Behind a welding robot's elbow rides a wire feeder in a sheet metal box. Design the floor of that box. Axes: x forward, y sideways, z up, all from the elbow's joint.

- Below: a bracket's flat tongue, top at z = 109, x = −285 to −24, y = −43 to 18, with M6 threads at x = −244 and −116, y = −31 and 6. The feeder's screws pass through into them.
- End panels stand at x = −277 and −82. Their feet take M3 screws at x = −264 and −95, y = −58 and 0, from above.
- Hood: 170 mm wide outside, lower edge at z = 115. Its sides must be kept from spreading.
- The robot's lower arm passes at y = −92 when the elbow folds.
- Feeder and box weigh about 6 kg; someone may lean on an edge with 200 N.
- Spatter and knocks. 600 a year.

The hood's loose edges decide the shape: a tray with upturned lips holds them in and stiffens the floor at once. It is 3 mm S235, laser cut, bent twice and powder coated.

The tray is 177 mm wide outside and 171 mm inside, so the hood has 0.5 mm on each side. The lips reach z = 129 and overlap the hood by 14 mm. On the lower arm's side 3.5 mm remain, which is why the lips stand straight and carry no screw heads.

The floor overhangs the tongue by 70 mm, and 203 mm of its length rest on it, which makes a section modulus of 203 × 3² / 6 = 305 mm³. Leaning on that edge gives 200 N × 70 mm / 305 mm³ = 46 MPa, well within S235. Three millimetres also take the M3 threads for the panels' feet directly, with six turns of 0.5 mm pitch and no nuts.

The tray is 231 mm long and runs on 36 mm behind the rear panel. Each lip has a row of fifteen 5 mm holes.

CAD program (build123d, mm):

```python
"""Feeder shelf."""

import math
from typing import NamedTuple
from build123d import *

PX = (1, 0, 0)
PY = (0, 1, 0)
PZ = (0, 0, 1)
DRILL_POINT = 140
PITCH = {2.5: 0.45, 3: 0.5, 4: 0.7, 5: 0.8, 6: 1, 8: 1.25, 10: 1.5, 12: 1.75}  # ISO 261, coarse
CLEAR = {3: 3.4, 4: 4.5, 5: 5.5, 6: 6.6, 8: 9, 10: 11, 12: 13.5, 16: 18}  # ISO 273, medium; M16 is 0.5 wider
UP = (Align.CENTER, Align.CENTER, Align.MIN)


def side(y):
    """The plane at y, with sketch coordinates x and z."""
    return Plane.XZ.offset(-y)


def across(x):
    """The plane at x, with sketch coordinates y and z."""
    return Plane.YZ.offset(x)


def on(point, out, along=None):
    """A place at point whose z axis points along out."""
    out = Vector(out)
    return Plane(origin=point, z_dir=out, x_dir=along or (PY if abs(out.X) > 0.99 else Vector(PY).cross(out) if abs(out.Y) < 0.01 else PX)).location


def at_z(z, spots):
    return [(u, v, z) for u, v in spots]


def bends(corners):
    """For each corner (u, v, radius): the unit ways in and out, and its radius."""
    points = [Vector(c[0], c[1]) for c in corners]
    return [(p, (p - points[k - 1]).normalized(), (points[(k + 1) % len(points)] - p).normalized(), c[2] if len(c) > 2 else 0) for k, (p, c) in enumerate(zip(points, corners))]


def path(corners):
    """The closed run round the corners, as lines (a, b) and arcs (a, middle, b, radius; negative clockwise)."""
    marks = []
    for p, way_in, way_out, r in bends(corners):
        turn = math.atan2(way_in.cross(way_out).Z, way_in.dot(way_out))
        leg = r * math.tan(abs(turn) / 2)
        middle = p + (way_out - way_in).normalized() * r * (1 / math.cos(turn / 2) - 1) if leg > 1e-6 else None
        marks.append((p - way_in * leg, middle, p + way_out * leg, math.copysign(r, turn)))
    run = []
    for (a, middle, b, r), following in zip(marks, marks[1:] + marks[:1]):
        if middle is not None:
            run.append((a, middle, b, r))
        if (following[0] - b).length > 1e-5:
            run.append((b, following[0]))
    return run


def outline(corners):
    """A sketch face through corners (u, v) or (u, v, radius)."""
    return Face(Wire([Edge.make_line(*s) if len(s) == 2 else Edge.make_three_point_arc(*s[:3]) for s in path(corners)]))


def half_section(profile):
    """A profile of (radius, z) for a revolve about Z."""
    return Plane.XZ * outline(profile)


class Tap(NamedTuple):
    """A tapped hole, from its mouth down; the drill goes three pitches further."""
    name: str
    spots: list
    out: tuple
    d: float
    depth: float
    fine: float = 0

    @property
    def pitch(self):
        return self.fine or PITCH[self.d]

    @property
    def core(self):
        return round(self.d - self.pitch + 0.01, 1)

    @property
    def drilled(self):
        return self.depth + 3 * self.pitch

    def solids(self):
        r, core = self.d / 2, self.core / 2
        profile = [(0, 0), (r, 0), (r, -self.depth), (core, -self.depth), (core, -self.drilled), (0, -self.drilled - point_of(self.core))]
        tool = Solid.revolve(half_section(profile), 360, Axis.Z)
        return [tool.moved(on(p, self.out)) for p in self.spots]


def point_of(d, angle=DRILL_POINT):
    return d / 2 / math.tan(math.radians(angle / 2))


def machine(features):
    """Takes the features from the part being built."""
    if features:
        add([solid for feature in features for solid in feature.solids()], mode=Mode.SUBTRACT)


def rod(point, out, d, length, mode=Mode.ADD):
    """A cylinder from point along out, in the part being built."""
    with Locations(on(point, out)):
        Cylinder(d / 2, length, align=UP, mode=mode)


LEDGE_Z = 103


def strip(points, thick):
    """The section of a bent strip: points (u, v, inner radius) run along one face, and the metal lies to their left."""
    ways = [(Vector(b[0], b[1]) - Vector(a[0], a[1])).normalized() for a, b in zip(points, points[1:])]
    near, far = [], []
    for p, way_in, way_out in zip(points, ways[:1] + ways, ways + ways[-1:]):
        q = Vector(p[0], p[1]) + Vector(-way_in.Y - way_out.Y, way_in.X + way_out.X) * (thick / (1 + way_in.dot(way_out)))
        r, left = p[2] if len(p) > 2 else 0, way_in.cross(way_out).Z > 0
        near.append((p[0], p[1], r and r + thick * left))
        far.append((q.X, q.Y, r and r + thick * (not left)))
    return outline(near + far[::-1])


CARRIER_THICK = 6
FEEDER_SCREWS = [(x, y) for x in (-244, -116) for y in (-31, 6)]
SHELF_Z, SHELF_THICK, SHELF_HALF, SHELF_X, SHELF_TOP = LEDGE_Z + CARRIER_THICK, 3, 88.5, (-313, -82), 129
SHELF_HOLES = [(SHELF_X[0] + 9 + 15.2 * k, 123.6) for k in range(15)]
BOX_FLOOR = SHELF_Z + SHELF_THICK
FEEDER_X = (-277, -82)
SCREW_X = (FEEDER_X[0] + 13, FEEDER_X[1] - 13)
FOOT_SCREWS = [(x, y) for x in SCREW_X for y in (-58, 0)]
SHELF_CUTS = [Tap("panels", at_z(BOX_FLOOR, FOOT_SCREWS), PZ, 3, SHELF_THICK + 2)]

with BuildPart() as part:
    section = strip([(-SHELF_HALF, SHELF_TOP), (-SHELF_HALF, SHELF_Z, SHELF_THICK), (SHELF_HALF, SHELF_Z, SHELF_THICK), (SHELF_HALF, SHELF_TOP)], SHELF_THICK)
    extrude(across(SHELF_X[0]) * section, SHELF_X[1] - SHELF_X[0], dir=PX)
    add([Solid.make_cylinder(2.5, 2 * SHELF_HALF, side(SHELF_HALF)).moved(Pos(x, 0, z)) for x, z in SHELF_HOLES], mode=Mode.SUBTRACT)
    for x, y in FEEDER_SCREWS:
        rod((x, y, SHELF_Z), PZ, CLEAR[6], SHELF_THICK, Mode.SUBTRACT)
    machine(SHELF_CUTS)

result = part.part
```
